This base holds a floor-standing industrial arm. Datum: floor, slewing axis, X forward; mm.

- Floor: M24 bolts at (±378, ±282) and (±282, ±378); 20 pins at ±(332, 332).
- Slewing gearbox: 400 face at Z 226, 200 spigot 8 long, twelve M16 threads on 300, first at 15°. From Z 262 up its case turns, 486 across.
- Cable tube: 128 flange under the gearbox, underside Z 217; its 99.5 liner reaches Z 184. Lines leave rearward, tied down at X −200, Y 36 and −42.
- A turning lug sweeps to radius 325, Z 236 to 286; its screw heads hang to Z 230 within radius 240.
- It pushes a steel stop, 25 thick, ±123.5 along Y. Stop: X −361 to −263, Z 236 to 309. Guide shoes: X −362 to −339, Z 250 to 309, 81 long overall.
- Connection box on X −375: M8 at Y, Z (±120, 138), (−120, 60), (−160, 228).
- Resolver housing, through the box's wall into X −375: M6 at Y −67 and 171, Z 220 and 270.
- Earth wires: M8 on faces at X −383, Y 122; Z 45 from the box's earth stud, Z 77 to the link arm, Z 109 to the turning column.
- Stop cover, 6 thick on the top at Z 310: M8 at X −324 and −285, Y ±162.
- Zeroing gauge on the column: its pin meets a notch at Z 310, radius 258, −138°.
- Truck forks 140 x 60.
- Peaks: 27 kN m tilting, 12 kN m slewing; 12 kN weight.
- 1,500 a year.

The tunnels, the cable duct and the hollow body all call for cores, so the base is sand cast in ductile iron, with 14 mm walls and two 12 mm ribs.

Only four corner feet touch the floor; the rest is relieved by 12 mm, which keeps the milled area small. The four bolts on the pulled side lie about 0.75 m from the far edge, so each takes 27 / (4 x 0.75) = 9 kN, little for an M24.

The deck under the gearbox is 36 mm thick, with a milled face below for the M16 heads. A 104 mm hole passes the liner.

At the rear a tower rises to Z 310. A channel through it clears the lug, and milled slots leave a lip that the stop hooks over. The 25 mm stop ends its travel in slots 272 mm long, which gives it ±123.5 mm; the slot for the shoes is 348 mm long. Two tunnels of 166 x 78 mm, 582 mm apart, take the forks.

CAD program (FreeCAD, mm):

```python
"""Base."""

import math
import FreeCAD as App
import Part
from FreeCAD import Vector

WAYS = {"+X": (1, 0, 0), "-X": (-1, 0, 0), "+Y": (0, 1, 0), "-Y": (0, -1, 0), "+Z": (0, 0, 1), "-Z": (0, 0, -1)}
PITCH = {3: 0.5, 4: 0.7, 5: 0.8, 6: 1, 8: 1.25, 10: 1.5, 12: 1.75, 16: 2}  # ISO 261
CLEARANCE = {4: 4.5, 5: 5.5, 6: 6.6, 8: 9, 10: 11, 12: 13.5, 16: 17.5}  # ISO 273


def point(axis, along, u=0, v=0):
    return {"X": (along, u, v), "Y": (u, along, v), "Z": (u, v, along)}[axis]


def turn(p, angle, about=(0, 0)):
    """The point p turned by angle, and then set off from about."""
    c, s = math.cos(math.radians(angle)), math.sin(math.radians(angle))
    return (about[0] + p[0] * c - p[1] * s, about[1] + p[0] * s + p[1] * c, *p[2:])


def ring_of(circle, count, first=0, centre=(0, 0)):
    return [turn((circle / 2, 0), first + 360 * k / count, centre) for k in range(count)]


def oblong(u0, u1, v0, v1, *corner):
    return [(u0, v0, *corner), (u1, v0, *corner), (u1, v1, *corner), (u0, v1, *corner)]


def both_sides(points):
    """An outline from its half above the first axis."""
    return [*points, *[(p[0], -p[1], *p[2:]) for p in points[::-1] if p[1]]]


def tapped(at, way, size, length):
    """A tapped hole: place, way, drill, its depth, thread, its depth."""
    pitch = PITCH[size]
    return (at, WAYS[way], round(size - pitch + 0.01, 1), length + 2 * pitch, size, length)


class Bolts:
    """A set of ISO 4762 screws: their heads bear at seat, and their shanks point along way."""

    def __init__(self, size, length, way, seat, spots):
        self.size, self.length, self.way, self.seat, self.spots = size, length, way, seat, spots

    def at(self, level):
        return [point(self.way[1], level, *spot) for spot in self.spots]

    def clear(self, depth):
        return [(p, WAYS[self.way], CLEARANCE[self.size], depth) for p in self.at(self.seat)]

    def tapped(self, face, more=0):
        return [tapped(p, self.way, self.size, self.length - abs(face - self.seat) + 2 * PITCH[self.size] + more) for p in self.at(face)]


STOCK = 3
LEAD_IN = 0.8
EARTH_BOSS = 20
EARTH_LUG = 2
EARTH_WASHER = (8.4, 18, 2)

BASE_HALF, BASE_TOP, BASE_WALL, FOOT_TOP, FOOT_RELIEF = 415, 226, 14, 30, 12
FOOT = [(372, 205, 60), (BASE_HALF, 262, 25), (BASE_HALF, 322, 25), (322, BASE_HALF, 25), (232, BASE_HALF, 25), (205, 409, 60)]
BASE_LEVELS = [(24, 364, 232, 406, 45), (198, 232, 100, 390, 45)]  # z, half length in the middle and at the sides, half width, corner
TUNNEL_Y, TUNNEL_Z, TUNNEL_WIDTH, TUNNEL_HEIGHT = 291, 134, 166, 78  # for the forks of a lift truck
POCKET_HALF, POCKET_FLOOR, NECK_D = 108, 95, 404
FLOOR_BOLTS = [turn(p, 90 * k) for k in range(4) for p in ((378, 282), (282, 378))]
FLOOR_PINS = ring_of(940, 2, 45)
JACK_HOLES = ring_of(940, 2, 135)
TOWER_BACK, TOWER_HALF, TOWER_TOP, TOWER_HEAD = -375, 135, 310, (184, 200)  # the head: half width, underside
LUG_CHANNEL = (251, 327, 228, 291)  # radii, floor and roof
DUCT_HALF, DUCT_TOP = 105, 150
TIE_BRIDGE, TIE_SPOTS = (-200, 30), (36, -42)  # x and top of the bar that the harnesses are tied to, and their y
STOP_SLOT_HALF = 136
STOP_RELIEF = 18
STOP_SLOTS = [(-362, -262, STOP_SLOT_HALF, 290), (-362, -339, 174, 250), (-327, -262, STOP_SLOT_HALF, 232)]  # x from, x to, half length, floor
CARRIER_1_BOLTS = Bolts(16, 60, "+Z", 190, ring_of(300, 12, 15))
STOP_COVER_BOLTS = Bolts(8, 20, "-Z", TOWER_TOP + 6, both_sides([(-324, 162), (-285, 162)]))
BOX_BOLTS = Bolts(8, 16, "+X", TOWER_BACK - 4, [(120, 138), (-120, 138), (-120, 60), (-160, 228)])
HOUSING_AT = (52, 245)
HOUSING_WALL = 3
HOUSING_EAR = 119
HOUSING_SPOTS = [turn(p, 0, HOUSING_AT) for p in both_sides([(-HOUSING_EAR, 25), (HOUSING_EAR, 25)])]
EARTH_FACE = TOWER_BACK - 8
EARTH_SPOTS = [(122, 45 + 32 * k) for k in range(3)]  # from the stud, to the link arm, to the column
EARTH_BOLTS = Bolts(8, 20, "+X", EARTH_FACE - EARTH_LUG - EARTH_WASHER[2], EARTH_SPOTS)
# round milled faces and bores: axis, diameter, floor, mouth, centre, and where the lead-in lies
BASE_SEATS = [
    *[("Z", 270, 0, -10, p) for p in ring_of(905, 4, 45)],  # feet
    ("Z", 336, CARRIER_1_BOLTS.seat, 180, (0, 0)),  # face for the carrier screws
    ("Z", 410, BASE_TOP, BASE_TOP + 6, (0, 0)),  # reducer face
    ("Z", 200, 217, BASE_TOP + 6, (0, 0), BASE_TOP),  # reducer pilot
    ("Z", 430, TOWER_TOP, TOWER_TOP + 6, (-272, 0)),  # tower top
    *[("Z", 50, FOOT_TOP - 2, FOOT_TOP + 4, p) for p in FLOOR_BOLTS],  # spot faces
    *[("X", EARTH_BOSS + 4, EARTH_FACE, EARTH_FACE - STOCK - 2, p) for p in EARTH_SPOTS]]  # earth faces
GAUGE_1_ANGLE = -138
GAUGE_1_NOTCH = turn((258, 0, TOWER_TOP), GAUGE_1_ANGLE)
BASE_HOLES = [
    *[((*p, FOOT_TOP), WAYS["-Z"], 25, 36) for p in FLOOR_BOLTS],  # M24, ISO 273 fine
    *[((*p, FOOT_TOP), WAYS["-Z"], 20, 36) for p in FLOOR_PINS],  # reamed
    *[tapped((*p, FOOT_TOP), "-Z", 10, 37) for p in JACK_HOLES],
    *[((TIE_BRIDGE[0], y + side, FOOT_RELIEF), WAYS["+Z"], 7, 22) for y in TIE_SPOTS for side in (-10, 10)],
    *CARRIER_1_BOLTS.clear(40),
    *STOP_COVER_BOLTS.tapped(TOWER_TOP, 0.005),  # a hair past the roof of the lug channel, not level with it
    *BOX_BOLTS.tapped(TOWER_BACK),
    *[h for y, z in HOUSING_SPOTS for h in Bolts(6, 16, "+X", BOX_BOLTS.seat - HOUSING_WALL, [(y, z)]).tapped(TOWER_BACK, 5 if abs(y) < STOP_SLOT_HALF else 0)],  # tapped right through where a slot lies behind
    *EARTH_BOLTS.tapped(EARTH_FACE),
    (GAUGE_1_NOTCH, WAYS["-Z"], 8, 0.3)]  # the drill's cone is the notch


def wire(runs):
    """A wire of lines (two points) and arcs (three points)."""
    edges = []
    for run in runs:
        if len(run) == 3:
            edges.append(Part.Arc(*run).toShape())
        else:
            edges.append(Part.LineSegment(*run).toShape())
    return Part.Wire(edges)


def outline(points, axis="Z", level=0):
    """A face across axis; a point's third number is its corner radius."""
    corners = [Vector(*point(axis, level, *p[:2])) for p in points]
    bends = []
    for k, p in enumerate(points):
        corner = corners[k]
        if len(p) > 2:
            r = p[2]
            u = (corners[k - 1] - corner).normalize()
            v = (corners[(k + 1) % len(corners)] - corner).normalize()
            half = u.getAngle(v) / 2
            t = r / math.tan(half)
            middle = corner + (u + v).normalize() * (r / math.sin(half) - r)
            bends.append((corner + u * t, middle, corner + v * t))
        else:
            bends.append((corner,))
    runs = []
    for before, bend in zip(bends[-1:] + bends[:-1], bends):
        runs.append((before[-1], bend[0]))
        if len(bend) == 3:
            runs.append(bend)
    return Part.Face(wire(runs))


def slab(axis, points, start, end, edge=0):
    """An outline extruded along axis, with its two rims rounded by edge."""
    solid = outline(points, axis, start).extrude(Vector(*point(axis, end - start)))
    if not edge:
        return solid
    along = Vector(*point(axis, 1))
    rims = [e for e in solid.Edges if abs((e.Vertexes[0].Point - e.Vertexes[-1].Point).dot(along)) < 1e-6]
    return solid.makeFillet(edge, rims)


def spun(points, at=(0, 0, 0), way=(0, 0, 1)):
    """A body of revolution about way, from (radius, position along it)."""
    solid = outline(points, "Y").revolve(Vector(0, 0, 0), Vector(0, 0, 1), 360)
    solid.Placement = App.Placement(Vector(*at), App.Rotation(Vector(0, 0, 1), Vector(*way)))
    return solid


def rod(axis, d, start, end, centre=(0, 0)):
    return Part.makeCylinder(d / 2, abs(end - start), Vector(*point(axis, min(start, end), *centre)), Vector(*point(axis, 1)))


def blend(body, solid, radius):
    """Adds a solid to the body, with a fillet where they meet."""
    joined = body.fuse(solid)
    old = Part.Compound(body.Edges + solid.Edges)
    seam = []
    for e in joined.Edges:
        middle = e.valueAt((e.FirstParameter + e.LastParameter) / 2)
        if old.distToShape(Part.Vertex(middle))[0] > 1e-3:
            seam.append(e)
    return joined.makeFillet(radius, seam)


def drill(body, holes):
    """Cuts drilled and tapped holes, with the drill's point, from the body."""
    tools = []
    for at, way, d, depth, *tap in holes:
        if tap:
            size, tap_depth = tap
            thread = [(size / 2, -0.5), (size / 2, tap_depth), (d / 2, tap_depth)]
        else:
            thread = [(d / 2, -0.5)]
        tools.append(spun([(0, -0.5), *thread, (d / 2, depth), (0, depth + 0.3 * d)], at, way))
    return body.cut(tools)


def machine(body, seats):
    """Cuts round faces and bores, with their lead-in chamfers, from the body."""
    tools = []
    for axis, d, floor, mouth, centre, *rim in seats:
        r, out = d / 2, math.copysign(LEAD_IN, mouth - floor)
        if rim:
            side = [(r, rim[0] - out), (r + LEAD_IN, rim[0]), (r + LEAD_IN, mouth)]
        else:
            side = [(r, mouth)]
        tools.append(spun([(0, floor), (r, floor), *side, (0, mouth)], point(axis, 0, *centre), point(axis, 1)))
    return body.cut(tools)


def base_plan(z, middle, side, half, corner):
    """The base across Z: straight sides, bowed front and back."""
    bow = middle - side
    r = (half ** 2 + bow ** 2) / (2 * bow)
    c = middle - r
    # centre of the corner, its end on the bow, and its middle
    y = half - corner
    x = c + math.sqrt((r - corner) ** 2 - y ** 2)
    angle = math.atan2(y, x - c)
    ex, ey = c + r * math.cos(angle), r * math.sin(angle)
    halfway = (angle + math.pi / 2) / 2
    mx, my = x + corner * math.cos(halfway), y + corner * math.sin(halfway)
    runs = [
        [(ex, -ey), (middle, 0), (ex, ey)],
        [(ex, ey), (mx, my), (x, half)],
        [(x, half), (-x, half)],
        [(-x, half), (-mx, my), (-ex, ey)],
        [(-ex, ey), (-middle, 0), (-ex, -ey)],
        [(-ex, -ey), (-mx, -my), (-x, -half)],
        [(-x, -half), (x, -half)],
        [(x, -half), (mx, -my), (ex, -ey)]]
    return wire([[Vector(u, v, z) for u, v in run] for run in runs])


def fork_tunnels(wall=0):
    w, h = TUNNEL_WIDTH / 2 + wall, TUNNEL_HEIGHT / 2 + wall
    return [slab("X", oblong(y - w, y + w, TUNNEL_Z - h, TUNNEL_Z + h, 14 + wall), -360, 360) for y in (-TUNNEL_Y, TUNNEL_Y)]


def base_neck(wall=0):
    return spun([(0, POCKET_FLOOR - 20), (NECK_D / 2 + 1 - wall, POCKET_FLOOR - 20), (NECK_D / 2 + 1 - wall, BASE_LEVELS[1][0]), (NECK_D / 2 - wall, BASE_TOP + STOCK), (0, BASE_TOP + STOCK)])


def front_pocket(wall=0):
    half = [(POCKET_FLOOR - wall, POCKET_HALF + wall, 16 + wall), (BASE_TOP, POCKET_HALF + 4 + wall)]
    return slab("X", [(y, z, *r) for z, y, *r in both_sides(half)], 100, 400).cut(base_neck(wall))


def base_skin():
    plan = [turn(p, 90 * k) for k in (0, 2) for p in [(x, -y, r) for x, y, r in FOOT[::-1]] + FOOT]
    body = Part.makeLoft([base_plan(*level) for level in BASE_LEVELS], True, True)
    body = body.makeFillet(14, [e for e in body.Edges if e.CenterOfMass.z > BASE_LEVELS[1][0] - 0.1])
    body = body.cut(front_pocket())
    body = blend(body, slab("Z", plan, FOOT_RELIEF, FOOT_TOP, 4), 3)
    pads = slab("Z", plan, -STOCK, FOOT_RELIEF + 6)
    pads = pads.cut(slab("Z", oblong(-500, 500, -232, 232), -9, 40)).cut(slab("Z", oblong(-225, 225, -500, 500), -9, 40))
    (half, underside), (inner, outer, floor, roof) = TOWER_HEAD, LUG_CHANNEL
    tower = slab("Z", oblong(TOWER_BACK, -190, -TOWER_HALF, TOWER_HALF, 2), FOOT_RELIEF, underside)
    tower = tower.fuse(slab("Z", oblong(TOWER_BACK, -178, -half, half, 5), underside, TOWER_TOP + STOCK))
    tower = tower.cut(spun([(0, 197), (inner, 197), (inner, floor), (outer, floor), (outer, roof), (inner, roof), (inner, 330), (0, 330)]))  # the stop lug runs in the channel
    bosses = [rod("X", EARTH_BOSS, EARTH_FACE - STOCK, TOWER_BACK + 5, p) for p in EARTH_SPOTS]
    for more in (pads.Solids, [base_neck()], tower.Solids, bosses):
        body = body.fuse(more)
    return body.removeSplitter()


def base_rooms():
    low, high = [(z, middle - 1.25 * BASE_WALL, side - 1.1 * BASE_WALL, half - BASE_WALL, 32) for z, middle, side, half, _ in BASE_LEVELS]
    room = Part.makeLoft([base_plan(-20, *low[1:]), base_plan(*low), base_plan(*high)], True, True)
    room = room.cut([spun(oblong(175, 500, high[0] - BASE_WALL, 300)), rod("Z", 360, CARRIER_1_BOLTS.seat - STOCK, 300)])
    room = room.cut([*fork_tunnels(BASE_WALL), front_pocket(BASE_WALL)])
    room = room.cut([slab("Z", oblong(-400, 400, y - 6, y + 6), FOOT_RELIEF, 110) for y in (-215, 215)])  # ribs
    room = room.fuse(slab("X", oblong(-DUCT_HALF, DUCT_HALF, -20, DUCT_TOP, 16), TOWER_BACK - 40, -150))
    room = room.cut(slab("Y", oblong(TIE_BRIDGE[0] - 10, TIE_BRIDGE[0] + 10, FOOT_RELIEF + 4, TIE_BRIDGE[1], 5), -215, 215))
    room = room.fuse(slab("Z", oblong(TOWER_BACK + 18, -268, -DUCT_HALF + 2, DUCT_HALF - 2, 14), 100, 212))
    return [max(room.Solids, key=lambda s: s.Volume), *fork_tunnels(), rod("Z", 104, 150, BASE_TOP + 40)]


def stop_slots():
    return [slab("Z", oblong(x0, x1, -half, half, 10), floor, TOWER_TOP + 10) for x0, x1, half, floor in STOP_SLOTS]


def stop_reliefs():
    """The round-ended cuts across the slots."""
    r, z = STOP_RELIEF / 2, STOP_SLOTS[-1][-1]
    x0, x1 = STOP_SLOTS[1][1], STOP_SLOTS[0][1]
    reliefs = []
    for side in (1, -1):
        y = side * (STOP_SLOT_HALF - r)
        a, b = Vector(x0, y - r, z), Vector(x1, y - r, z)
        c, d = Vector(x1, y + r, z), Vector(x0, y + r, z)
        slot = wire([(a, b), (b, Vector(x1 + r, y, z), c), (c, d), (d, Vector(x0 - r, y, z), a)])
        reliefs.append(Part.Face(slot).extrude(Vector(0, 0, TOWER_TOP)))
    return reliefs


base = base_skin()
base = base.cut(base_rooms())
base = machine(base, BASE_SEATS)
base = base.cut(stop_slots())
base = base.cut(stop_reliefs()).removeSplitter()

result = drill(base, BASE_HOLES)
Part.show(result)
```
